Two of these carry a robot's scraper over slatted concrete, all day and in slurry. We build 400 robots a year, so 800 pieces, plus spares.

The skid sits under a flat steel foot whose underside is 20 mm above the floor. The foot is 8 mm thick, with two M8 threads 30 mm ahead of and 30 mm behind the skid's centre. A rubber strip stands on the floor in front; its back face passes 96 mm from that centre, slanted by 15 degrees and nearer on the inner side.

The floor has slots 40 mm wide and steps of 15 mm between slats. The robot turns on the spot, so the skid can meet a step from any side. A cow's hoof can add 3,000 N. Fitters must be able to change it on the farm.

Abrasion decides the material: 20 mm plate of 450 HB wear steel, plasma-cut to a plain rounded slot shape, 190 x 110 mm. The round front clears the slanted strip by about 2 mm.

A ramp of 30 degrees, 18 mm high, is milled all round, so the skid rides up a 15 mm step from any side. It leaves a flat sole 128 mm long and 48 mm wide, enough to bridge a 40 mm slot in either direction. A hoof's 3,000 N spreads over some 5,200 mm², or 0.6 MPa.

Two M8 screws hold it from below, so it comes off without touching the scraper. Their heads sit in counterbores 12 mm deep, 4 mm behind the sole, and stay usable as the sole wears. The ramp has less to spare: after 3 mm of wear it is only 15 mm high, as high as a step, so the skid must be changed by then. The 8 mm of steel under each head lets a 16 mm screw fill the foot's thread.

The part in FreeCAD (millimetres):

```python
"""Skid, drawn sole up: z = 0 lies against the foot, and the sole is at z = 20."""

import math
import FreeCAD as App
import Part
from FreeCAD import Vector

BLADE_LOW = 20
SKID_T = BLADE_LOW
SKID = (110, 190)
SKID_PITCH = 60
SKID_BEVEL, SKID_RAMP, SKID_SINK = 18, 30, (15, 12)  # rides up steps between slats from any side; the screw heads lie 4 back for wear
CLEAR = {3: 3.4, 4: 4.5, 5: 5.5, 6: 6.6, 8: 9, 10: 11}


def tan(angle):
    return math.tan(math.radians(angle))


def holes(points, d, top, depth):
    """So deep below the top."""
    return [Part.makeCylinder(d / 2, depth, Vector(x, y, top - depth)) for x, y in points]


def section(points, y):
    """Face across the skid at y, from (x, z) points."""
    corners = [Vector(x, y, z) for x, z in points]
    return Part.Face(Part.makePolygon(corners + corners[:1]))


SKID_HOLES = [(0, way * SKID_PITCH / 2) for way in (1, -1)]

r = SKID[0] / 2
straight = SKID[1] - SKID[0]
r_sole = r - SKID_BEVEL / tan(SKID_RAMP)
edge = SKID_T - SKID_BEVEL

# straight middle, with the bevel along both sides
middle = section(
    [(-r, 0), (r, 0), (r, edge), (r_sole, SKID_T), (-r_sole, SKID_T), (-r, edge)],
    -straight / 2,
).extrude(Vector(0, straight, 0))

# half-round ends, with the same bevel
end = section(
    [(0, 0), (r, 0), (r, edge), (r_sole, SKID_T), (0, SKID_T)],
    straight / 2,
).revolve(Vector(0, straight / 2, 0), Vector(0, 0, 1), 180)
other_end = end.rotated(Vector(0, 0, 0), Vector(0, 0, 1), 180)

body = middle.multiFuse([end, other_end]).removeSplitter()

for hole in holes(SKID_HOLES, CLEAR[8], SKID_T + 1, SKID_T + 2):
    body = body.cut(hole)
for sink in holes(SKID_HOLES, SKID_SINK[0], SKID_T, SKID_SINK[1]):
    body = body.cut(sink)

result = body.removeSplitter()
Part.show(result)
```
